- Closes a servo's gear train, steadies its shafts and bolts it to a chassis.
- X from the case's middle, Z from the servo's underside; shafts at Y 0.
- Middle case: outline 40.4 x 19.7 at Z 26.7, locating lip 38.1 x 17.4.
- Chassis face at Z 26.7; M4 screws on 48.5 x 10.
- Thread-forming 2 mm screws at X ±17.9, Y ±7.6, tips at Z 33.75.
- Bearing 6 x 10 x 3 at X -10.35, Z 35.2 to 38.2, outer ring fixed, 60 N. Its shaft passes out to a wheel hub at Z 39.8.
- Bush, shank 3.54 x 1.5, at X 0.75, flange seat Z 34.8, 160 N. Its 2 mm pin ends at Z 36.7.
- 1.5 mm pin at X 9.75, top at Z 36.9, slip fit.
- Gears: 16.8 across at X -10.35, to Z 32.2; 15.06 across at X 0.75, to Z 34.4; 4.14 across at X 9.75, to Z 35.2.
- Dry rooms; 50,000 a year.

Glass-filled nylon takes the screw threads directly. Pilots of 1.6 mm, 7.6 mm deep, give each screw about 5 mm of full thread with no inserts.

The bearing seat, the bush seat and the pin socket all open downward, so one core forms them and fixes their spacing. A rib 1 mm wide joins their bosses under the roof. The bearing is gripped by eight crush ribs, 0.1 mm tight, because a plain moulded bore would need a closer tolerance.

The roof follows what lies beneath. The shoulders stay at Z 35.6. A ridge stands at Z 37.6 over the 2 mm pin and steps up to Z 38 beyond it, and a stepped boss rises to Z 39.4 over the bearing, still 0.4 mm below the wheel hub.

The tabs are 2.5 mm thick, each with a sloping rib on top to stiffen its root and three pockets below to thin the section. Their 4.4 mm holes are open to the ends through 2.7 mm slots.

CAD program (CadQuery, mm):

```python
"""Top cover."""

from math import radians, tan
import cadquery as cq

LENGTH, WIDTH, HEIGHT = 40.8, 20.1, 38
CORNER_R = 0.9
SHOULDER_BLEND = 0.3
DRAFT = 0.5
LOW_SEAM, HIGH_SEAM, SHOULDER = 5.9, 26.7, 35.6
WALL = 1.3
ROOM_FILLET, ROOT_FILLET = 0.4, 0.35
LEAD_IN = 0.3
SMALL_LEAD_IN = 0.2
SCREW_X, SCREW_Y = 17.9, 7.6
SCREW_BOSS_R = 1.95
PILOT_D, PILOT_DEPTH = 1.6, 7.6
TAB_SPAN, TAB_WIDTH, TAB_THICK, TAB_CORNER_R = 54, 18.9, 2.5, 1
MOUNT_PITCH_X, MOUNT_PITCH_Y, MOUNT_D, MOUNT_SLOT = 48.5, 10, 4.4, 2.7  # standard servo mounting pattern
TAB_RIB_WIDTH, TAB_RIB_HEIGHT, TAB_RIB_END = 1.5, 1.5, 26.1
POCKET_X, POCKET_LENGTH, POCKET_DEPTH = 22.6, 3.8, 1.2
MID_POCKET_WIDTH, SIDE_POCKET_WIDTH, SIDE_POCKET_Y = 2.8, 1.05, 8.2
CROWN_R, CROWN_TOP, RIDGE_WIDTH = 9.8, 37.6, 18
STEP_X, RAMP_TOP_X, RAMP_FOOT_X = 2.8, 15, 16
BOSS_STEPS = ((14.1, 38.9), (11.8, 39.4))  # diameter, top
SHAFT_HOLE_D = 6.4
LABEL_BORDER, LABEL_DEPTH = 0.8, 0.15
LOW_CEILING, HIGH_CEILING = 34.5, 36.5
INNER_RIB = 1
PAD_R, PAD_TOP = 2.9, 24.4
TOWER_TOP = 29.2
SMALL_PINION, MIDDLE_WHEEL = (0.3, 11), (0.3, 49)  # module, teeth
FINAL_PINION, OUTPUT_WHEEL = (0.6, 10), (0.6, 26)
FINAL_SPREAD = 0.3  # the last pair stands further apart, for its pinion's shift and its backlash, so that the brass teeth keep their full thickness


def centre_distance(pinion, wheel):
    module, teeth = pinion
    return module * (teeth + wheel[1]) / 2


OUTPUT_X = -10.35
CENTRE_X = OUTPUT_X + centre_distance(FINAL_PINION, OUTPUT_WHEEL) + FINAL_SPREAD
SECOND_X = CENTRE_X + centre_distance(SMALL_PINION, MIDDLE_WHEEL)
CENTRE_PIN_D, CENTRE_PIN_LENGTH, SECOND_PIN_D, SECOND_PIN_LENGTH = 2, 13.8, 1.5, 9.8  # DIN 5402 needle rollers
PIN_SLIP = 0.03
GEAR_PLAY = 0.1
PIN_PLAY = 0.25
BUSH_D = 3.5
BUSH_LENGTH = 1.5
BUSH_FLANGE = 0.3
SECOND_SEAT_LENGTH = 2.5
SMALL_FACE, SECOND_PINION_FACE, FINAL_FACE = 2, 3.4, 4.7
FIRST_FACE = 1
THIRD_FACE = 1.8
FIRST_Z = PAD_TOP + BUSH_FLANGE + GEAR_PLAY
SECOND_PINION_Z = TOWER_TOP + GEAR_PLAY
SECOND_BOSS_Z = SECOND_PINION_Z + SECOND_SEAT_LENGTH + SECOND_PINION_FACE + GEAR_PLAY
FINAL_Z = FIRST_Z + FIRST_FACE + SMALL_FACE + GEAR_PLAY
THIRD_Z = FINAL_Z + FINAL_FACE
UPPER_PAD_Z = THIRD_Z + THIRD_FACE + GEAR_PLAY + BUSH_FLANGE
CENTRE_PIN_Z = PAD_TOP - BUSH_LENGTH
SECOND_PIN_Z, SECOND_BOSS_R = 27.1, 1.85
BEARING_D = 10
BEARING_WIDTH = 3
CRUSH_RIBS, CRUSH_RIB_R, CRUSH_PRESS, CRUSH_PLAY = 8, 0.5, 0.1, 0.06  # the moulded bearing seats grip by ribs
UPPER_BEARING_Z = 35.2
SPLINE_TOP = 43.7
ROOM_X, ROOM_Y = LENGTH / 2 - WALL, WIDTH / 2 - WALL
SCREWS = [(i * SCREW_X, j * SCREW_Y) for i in (1, -1) for j in (-1, 1)]


def lean(height):
    """What the draft takes off a wall over this height."""
    return abs(height) * tan(radians(DRAFT))


def level(z, x=0):
    return cq.Workplane("XY", origin=(x, 0, z))


def rounded_block(length, width, height, corner, taper=0):
    """A block with rounded upright edges, from z = 0 upward."""
    outline = cq.Sketch().rect(length, width).vertices().fillet(corner)
    return cq.Workplane("XY").placeSketch(outline).extrude(height, taper=taper)


def case_block(top):
    """The outside of the case from the high seam up; it is widest at the lower seam."""
    inset = lean(HIGH_SEAM - LOW_SEAM)
    block = rounded_block(LENGTH - 2 * inset, WIDTH - 2 * inset, top - HIGH_SEAM, CORNER_R - inset, DRAFT)
    return block.translate((0, 0, HIGH_SEAM))


def room_outline(z, inset=0.0, corner=ROOM_FILLET):
    """The inside of the case, between its four screw bosses."""
    boss = SCREW_BOSS_R + inset
    x, y = SCREW_X - boss, SCREW_Y - boss
    end, side = ROOM_X - inset, ROOM_Y - inset
    points = [
        (end, -y), (end, y), (x, y), (x, side), (-x, side), (-x, y),
        (-end, y), (-end, -y), (-x, -y), (-x, -side), (x, -side), (x, -y),
    ]

    def by_screw(v):
        return abs(v.X) < SCREW_X and abs(v.Y) < SCREW_Y

    room = cq.Wire.makePolygon([cq.Vector(px, py, z) for px, py in points], close=True)
    room = room.fillet2D(corner, [v for v in room.Vertices() if not by_screw(v)])
    return room.fillet2D(boss, [v for v in room.Vertices() if by_screw(v)])


def turned(*points):
    """A half section, as (diameter, height) points, revolved about Z."""
    section = cq.Workplane("XZ").polyline([(d / 2, z) for d, z in points]).close()
    return section.revolve(360, (0, 0, 0), (0, 1, 0))


def socket(d, depth, lead_in):
    """A blind seat with a chamfered mouth, from z = 0 upward."""
    return turned((0, 0), (d + 2 * lead_in, 0), (d, lead_in), (d, depth), (0, depth))


def crush_ribs(middle_r, height):
    """Round ribs with coned ends about Z, from z = 0 upward."""
    rib = turned(
        (0, 0),
        (2 * CRUSH_RIB_R, 0),
        (2 * CRUSH_RIB_R, height - 2 * LEAD_IN),
        (2 * (CRUSH_RIB_R - LEAD_IN), height),
        (0, height),
    ).val()
    return cq.Workplane("XY").polarArray(middle_r, 0, 360, CRUSH_RIBS).eachpoint(lambda loc: rib.moved(loc))


def gear_room():
    """The hollow of the top cover: low under the shoulders, high under the crown and the ridge."""
    room = level(HIGH_SEAM).box(LENGTH, WIDTH, LOW_CEILING - HIGH_SEAM, centered=(True, True, False))
    room = room.union(
        cq.Solid.makeCone(ROOM_Y + 0.1, ROOM_Y - 0.3, HIGH_CEILING - LOW_CEILING, cq.Vector(OUTPUT_X, 0, LOW_CEILING))
    )
    foot_wall = WALL - 0.4
    ridge = (
        level(LOW_CEILING, OUTPUT_X)
        .rect(RAMP_FOOT_X - foot_wall - OUTPUT_X, RIDGE_WIDTH - 2 * foot_wall, centered=(False, True))
        .workplane(offset=HIGH_CEILING - LOW_CEILING)
        .rect(RAMP_TOP_X - WALL - OUTPUT_X, RIDGE_WIDTH - 2 * WALL, centered=(False, True))
        .loft()
    )
    inset = lean(HEIGHT - HIGH_SEAM)
    walls = cq.Solid.makeLoft([room_outline(HIGH_SEAM), room_outline(HEIGHT, inset, ROOM_FILLET - inset)], True)
    room = room.union(ridge).intersect(cq.Workplane(obj=walls))
    return room.faces(">Z").edges().fillet(ROOT_FILLET)


boss_z, seat_top, tab_top = UPPER_BEARING_Z - SMALL_LEAD_IN, UPPER_BEARING_Z + BEARING_WIDTH, HIGH_SEAM + TAB_THICK

# The ridge with its sunken label field and its ramp, the shoulders, and the round crown with its boss
cover = (
    cq.Workplane("XZ")
    .polyline([
        (OUTPUT_X, SHOULDER),
        (RAMP_FOOT_X, SHOULDER),
        (RAMP_TOP_X, HEIGHT),
        (STEP_X, HEIGHT),
        (STEP_X, CROWN_TOP),
        (OUTPUT_X, CROWN_TOP),
    ])
    .close()
    .extrude(WIDTH, both=True)
    .intersect(level(SHOULDER).rect(LENGTH, RIDGE_WIDTH).extrude(HEIGHT - SHOULDER, taper=DRAFT))
)
cover = cover.union(case_block(SHOULDER).faces(">Z").edges().fillet(SHOULDER_BLEND))
cover = cover.union(
    level(SHOULDER - WALL, OUTPUT_X).circle(CROWN_R + lean(WALL)).extrude(CROWN_TOP - SHOULDER + WALL, taper=DRAFT)
)
cover = cover.intersect(case_block(HEIGHT))
for d, top in BOSS_STEPS:
    cover = cover.union(level(CROWN_TOP, OUTPUT_X).circle(d / 2).extrude(top - CROWN_TOP, taper=2 * DRAFT))
label = rounded_block(RAMP_TOP_X - STEP_X - 2 * LABEL_BORDER, RIDGE_WIDTH - 2 * LABEL_BORDER, LABEL_DEPTH, CORNER_R)
cover = cover.cut(label.translate(((STEP_X + RAMP_TOP_X) / 2, 0, HEIGHT - LABEL_DEPTH)))

# Mounting tabs, with open holes, ribs above and coring pockets below
cover = cover.union(
    rounded_block(TAB_SPAN, TAB_WIDTH, TAB_THICK, TAB_CORNER_R, DRAFT).translate((0, 0, HIGH_SEAM))
)
cover = cover.cut(
    level(HIGH_SEAM).rarray(MOUNT_PITCH_X, MOUNT_PITCH_Y, 2, 2).circle(MOUNT_D / 2).extrude(TAB_THICK)
)
cover = cover.cut(
    level(HIGH_SEAM).rarray(TAB_SPAN, MOUNT_PITCH_Y, 2, 2).rect(MOUNT_D, MOUNT_SLOT).extrude(TAB_THICK)
)
root = LENGTH / 2 - lean(HEIGHT - LOW_SEAM)
cover = cover.union(
    cq.Workplane("XZ")
    .polyline([
        (-TAB_RIB_END, tab_top),
        (TAB_RIB_END, tab_top),
        (root, tab_top + TAB_RIB_HEIGHT),
        (-root, tab_top + TAB_RIB_HEIGHT),
    ])
    .close()
    .extrude(TAB_RIB_WIDTH / 2, both=True)
)
for y, width in ((-SIDE_POCKET_Y, SIDE_POCKET_WIDTH), (0, MID_POCKET_WIDTH), (SIDE_POCKET_Y, SIDE_POCKET_WIDTH)):
    pocket = rounded_block(POCKET_LENGTH, width, POCKET_DEPTH, SMALL_LEAD_IN, DRAFT)
    for x in (-POCKET_X, POCKET_X):
        cover = cover.cut(pocket.translate((x, y, HIGH_SEAM)))

# Gear room, with a ribbed row of bosses for the bearing, the bush and the second pin
cover = cover.cut(gear_room())
for x, r, z in (
    (OUTPUT_X, BEARING_D / 2 + WALL, boss_z),
    (CENTRE_X, PAD_R, UPPER_PAD_Z),
    (SECOND_X, SECOND_BOSS_R, SECOND_BOSS_Z),
):
    height = HIGH_CEILING - z
    cover = cover.union(cq.Solid.makeCone(r - 2 * lean(height), r, height, cq.Vector(x, 0, z)))
cover = cover.union(
    level(HIGH_CEILING - INNER_RIB, (OUTPUT_X + SECOND_X) / 2).rect(SECOND_X - OUTPUT_X, INNER_RIB).extrude(INNER_RIB)
)
cover = cover.cut(socket(BEARING_D + CRUSH_PLAY, seat_top - boss_z, LEAD_IN).translate((OUTPUT_X, 0, boss_z)))
cover = cover.cut(
    level(boss_z, OUTPUT_X).circle(BEARING_D / 2 - 2 * LEAD_IN).extrude(seat_top + SMALL_LEAD_IN - boss_z)
)
cover = cover.cut(level(boss_z, OUTPUT_X).circle(SHAFT_HOLE_D / 2).extrude(SPLINE_TOP - boss_z))
cover = cover.union(
    crush_ribs((BEARING_D - CRUSH_PRESS) / 2 + CRUSH_RIB_R, BEARING_WIDTH - LEAD_IN)
    .rotate((0, 0, 0), (1, 0, 0), 180)
    .translate((OUTPUT_X, 0, seat_top))
)
cover = cover.cut(socket(BUSH_D, BUSH_LENGTH, SMALL_LEAD_IN).translate((CENTRE_X, 0, UPPER_PAD_Z)))
cover = cover.cut(
    level(UPPER_PAD_Z, CENTRE_X)
    .circle(CENTRE_PIN_D / 2 + GEAR_PLAY)
    .extrude(CENTRE_PIN_Z + CENTRE_PIN_LENGTH + PIN_PLAY - UPPER_PAD_Z)
)
cover = cover.cut(
    socket(SECOND_PIN_D + PIN_SLIP, SECOND_PIN_Z + SECOND_PIN_LENGTH + PIN_PLAY - SECOND_BOSS_Z, LEAD_IN)
    .translate((SECOND_X, 0, SECOND_BOSS_Z))
)
for x, y in SCREWS:
    cover = cover.cut(socket(PILOT_D, PILOT_DEPTH, LEAD_IN).translate((x, y, HIGH_SEAM)))

result = cover
```
